This part carries a drill tap centre's spindle up and down the column, in coolant mist. From the spindle axis at the nose (x right, y rearward, z up) it takes:

- spindle cartridge, 110 across, from below, z=70 to 250, six M8 on 130;
- tool release unit, 148 across, on z=250, four M6 on 134;
- motor on z=450, spigot 150, four M12 on 215;
- guide blocks on y=529 at x=±130, z=150 and 480, M8 57 x 45 apart;
- ball nut's yoke, M10 at x=±35, z=476 and 504, screw axis y=605;
- sheet cover, inside x=-118 to 128, y=-137 to 485, M5 at y=60 and 400, z=150 and 400;
- coolant bar below, M6 at x=96, y=-62 and -38;
- way covers under z=90 and on z=540, each with M5 at x=-130, 0 and 130, y=511;
- drag chain's mast, on the front of the back plate (y=501), M6 at x=103 and 153, z=527;
- sensor box on x=88, M5 at y=257 and 343, z=385;
- oil metering block on y=529, M5 at x=-99, z=283 and 347.

Hands must reach the release unit and the coupling's screw (z=354) from the front. Peak feed force at the tool is 18.7 kN. We build 400 a year.

The tool pushes 605 mm in front of the feed screw, so the head is a deep, closed box on a wide back plate. Cored grey iron gives that shape in one piece and damps tapping reversals.

- **Back plate:** 28 mm thick. The feed force pulls on one pair of blocks with 18.7 x 605 / 330 = 34 kN, or 4.3 kN on each of eight M8 screws. The plate is 340 mm wide and the neck 176 mm, so these screws are reached beside the neck.
- **Gussets:** the neck ends at z=450, below the middle of the upper blocks. Two 12 mm gussets carry their load down into it.
- **Spindle bore:** two lands, 35 and 28 mm long, hold the cartridge. The chamber between them needs no boring. Cartridge and motor seats are bored in line, parallel to the back.
- **Front window:** 100 x 160 mm, to release unit and coupling.
- **Side holes:** 90 mm, they support the cores and later take a sling.
- **Cover bosses:** only 15 mm across, so that the walls can feed them as they freeze.

The part in CadQuery (millimetres):

```python
"""Head."""

import math
import cadquery as cq

SPINDLE_Y = 765  # spindle axis, from the machine's front like Z_BED; the part's own y starts on this axis
Z_BED = 1330
SHEET = 2
DRAFT, PAD, CAST_FILLET = 1.5, 4, 3  # castings: degrees of draft; how far a machined seat stands above the skin; the least fillet
CLEARANCE = {8: 9, 10: 11}
CAP_HEAD = {10: 16}  # ISO 4762: head
SIDES = (-1, 1)


def grid(us, vs):
    return [(u, v) for u in us for v in vs]


def circle(d, n, start=0):
    """n places on a pitch circle."""
    angles = [math.radians(start + 360 * k / n) for k in range(n)]
    return [(d / 2 * math.cos(a), d / 2 * math.sin(a)) for a in angles]


def block(x0, x1, y0, y1, z0, z1):
    return cq.Workplane(origin=(x0, y0, z0)).box(x1 - x0, y1 - y0, z1 - z0, centered=False)


def column(z0, z1, nose, half, r_front):
    """Square, with its front corners cut off."""
    right = [(nose, -half), (half, -nose), (half, half)]
    return (
        cq.Workplane(origin=(0, 0, z0))
        .polyline(right + [(-x, y) for x, y in reversed(right)])
        .close()
        .extrude(z1 - z0)
        .edges("|Z and (not >Y)")
        .fillet(r_front)
        .edges("|Z and >Y")
        .fillet(15)
    )


def cored(room, r=6):
    """A casting's room, with fillets at both ends."""
    return room.faces("<Z or >Z").edges().fillet(r)


def rods(plane, origin, d, length, points=((0, 0),)):
    """Cylinders along the plane's normal, or against it if length is negative."""
    return cq.Workplane(plane, origin=origin).pushPoints(points).circle(d / 2).extrude(length)


def blend(casting, r=CAST_FILLET):
    """Rounds the sharp inside corners that a casting has so far."""
    solid, normals = casting.solids().val(), {}
    for face in solid.Faces():
        for edge in face.Edges():
            normals.setdefault(edge, []).append(face.normalAt(edge.positionAt(0.5)))
    corners = [
        e
        for e, n in normals.items()
        if n[0].dot(n[-1]) < 0.8 and solid.isInside(e.positionAt(0.5) + (n[0] - n[-1]) * 0.1)
    ]
    return casting.newObject(corners).fillet(r)


BLOCK_H = 36
METER_H = 16
METER_Y = 99
HEAD_MID = 315  # from the nose up to the middle of the head's blocks
HEAD_BACK = Z_BED - BLOCK_H - SPINDLE_Y
HEAD_UNDER, HEAD_DECK, HEAD_TOP, PLATE_UNDER, PLATE_TOP = 70, 250, 450, 90, 540
HEAD_COVER_HALF = 130
HEAD_COVER_SIDES = {-1: HEAD_COVER_HALF - 10, 1: HEAD_COVER_HALF}  # the sheet cover's left side stands 10 nearer, to pass the tool changer
CARTRIDGE = 110
CARTRIDGE_BOLTS = 130
FLANGE_UNDER = 46
HEAD_PLATE = 28
RELEASE_D = 148
RELEASE_TOP = 340
RELEASE_BOLTS = 134
MOTOR_SPIGOT = 150
MOTOR_BOLTS = 215
HEAD_ROOMS = [(110, 295), (306, HEAD_BACK - HEAD_PLATE)]
COVER_BOSSES, COVER_BOSS_D = grid((60, 400), (150, 400)), 15  # slim enough for the walls to feed them
CHAIN_X = 128
MAST_T = 3

plate = HEAD_BACK - HEAD_PLATE

# head casting
head = column(HEAD_UNDER, HEAD_TOP, 75, 110, 10)
head = head.union(block(-88, 88, 100, plate, PLATE_UNDER, HEAD_TOP))
head = head.union(block(-170, 170, plate, HEAD_BACK, PLATE_UNDER, PLATE_TOP).edges("|Y").fillet(10))

for s in SIDES:  # gussets to the upper blocks, and the cover's bosses
    head = head.union(
        cq.Workplane("YZ", origin=(s * 70, 0, 0))
        .polyline([(330, HEAD_TOP), (plate, HEAD_TOP), (plate, PLATE_TOP - 10)])
        .close()
        .extrude(s * 12)
    )
    length = HEAD_COVER_SIDES[s] - SHEET - 80
    root = COVER_BOSS_D / 2 + length * math.tan(math.radians(DRAFT))
    for y, z in COVER_BOSSES:
        head = head.union(
            cq.Workplane(
                obj=cq.Solid.makeCone(root, COVER_BOSS_D / 2, length, cq.Vector(s * 80, y, z), cq.Vector(s, 0, 0))
            )
        )

for a, b in HEAD_ROOMS:
    mid = (a + b) / 2
    head = head.cut(cored(block(-77, 77, a, b, PLATE_UNDER + 12, HEAD_TOP - 12).edges("|Z").fillet(15)))
    head = head.cut(block(-42, 42, mid - 55, mid + 55, HEAD_TOP - 12, HEAD_TOP).edges("|Z").fillet(40))
    head = head.cut(rods("YZ", (-88, 0, 0), 90, 176, [(mid, 270)]))  # core holes, also for the sling

head = head.cut(cored(column(105, 222, 70, 98, 12)))
head = head.cut(cored(column(HEAD_DECK - PAD, HEAD_TOP - 26, 70, 98, 12)))
head = head.union(rods("XY", (0, 0, HEAD_DECK - PAD), RELEASE_D, PAD))
head = head.cut(rods("XY", (0, 0, HEAD_UNDER), CARTRIDGE - 10, HEAD_DECK + 10 - HEAD_UNDER))
head = head.cut(rods("XY", (0, 0, HEAD_DECK + 10), MOTOR_SPIGOT - 10, HEAD_TOP - HEAD_DECK - 10))
head = head.cut(block(-50, 50, -110, -90, HEAD_DECK + 4, 414).edges("|Y").fillet(15))  # window to the coupling and release unit
head = head.cut(block(-45, 45, 90, 120, 125, 200).edges("|Y").fillet(25))  # the lower chamber's core is drawn through it
head = blend(head)

# seats of the spindle cartridge and the motor
head = head.cut(rods("XY", (0, 0, HEAD_UNDER), CARTRIDGE, HEAD_DECK - HEAD_UNDER))
head = head.cut(rods("XY", (0, 0, HEAD_DECK), MOTOR_SPIGOT, HEAD_TOP - HEAD_DECK))

# clearance holes for the screws of the rail blocks and, counterbored, of the nut's yoke
block_holes = [
    (x + u, HEAD_MID + z + v)
    for x, z in grid((-130, 130), (-165, 165))
    for u, v in grid((-28.5, 28.5), (-22.5, 22.5))
]
yoke_holes = grid((-35, 35), (HEAD_MID + 175 - 14, HEAD_MID + 175 + 14))
yoke_seat = HEAD_BACK - 22
head = head.cut(rods("XZ", (0, plate, 0), CLEARANCE[8], -40, block_holes))
head = head.cut(rods("XZ", (0, yoke_seat, 0), CLEARANCE[10], -40, yoke_holes))
head = head.cut(rods("XZ", (0, yoke_seat, 0), CAP_HEAD[10] + 1, 10, yoke_holes))

# tapped holes, half a diameter deeper than the screws reach
cover_holes = grid((-130, 0, 130), [HEAD_BACK - 18])
taps = [
    rods("XY", (0, 0, FLANGE_UNDER), 8, 40 + 4, circle(CARTRIDGE_BOLTS, 6)),
    rods("XY", (0, 0, RELEASE_TOP), 6, -(100 + 3), circle(RELEASE_BOLTS, 4, 45)),
    rods("XY", (0, 0, HEAD_TOP + 16), 12, -(35 + 6), circle(MOTOR_BOLTS, 4, 45)),
    rods("XY", (0, 0, PLATE_UNDER - SHEET), 5, 10 + 2.5, cover_holes),
    rods("XY", (0, 0, PLATE_TOP + SHEET), 5, -(10 + 2.5), cover_holes),
    rods("XY", (0, 0, HEAD_UNDER - 24), 6, 35 + 3, grid([96], (-62, -38))),  # nozzle bar
    rods("YZ", (88 + 6, 0, 0), 5, -(16 + 2.5), grid((300 - 43, 300 + 43), [385])),  # sensor box
    rods("XZ", (0, plate - MAST_T, 0), 6, -(16 + 3), grid((CHAIN_X - 25, CHAIN_X + 25), [PLATE_TOP - 13])),  # mast
    rods("XZ", (0, HEAD_BACK + METER_H, 0), 5, 30 + 2.5, grid([-METER_Y], (HEAD_MID - 32, HEAD_MID + 32))),
]
for s in SIDES:
    taps.append(rods("YZ", (s * HEAD_COVER_SIDES[s], 0, 0), 5, -s * (10 + 2.5), COVER_BOSSES))
for holes in taps:
    head = head.cut(holes)

result = head
```
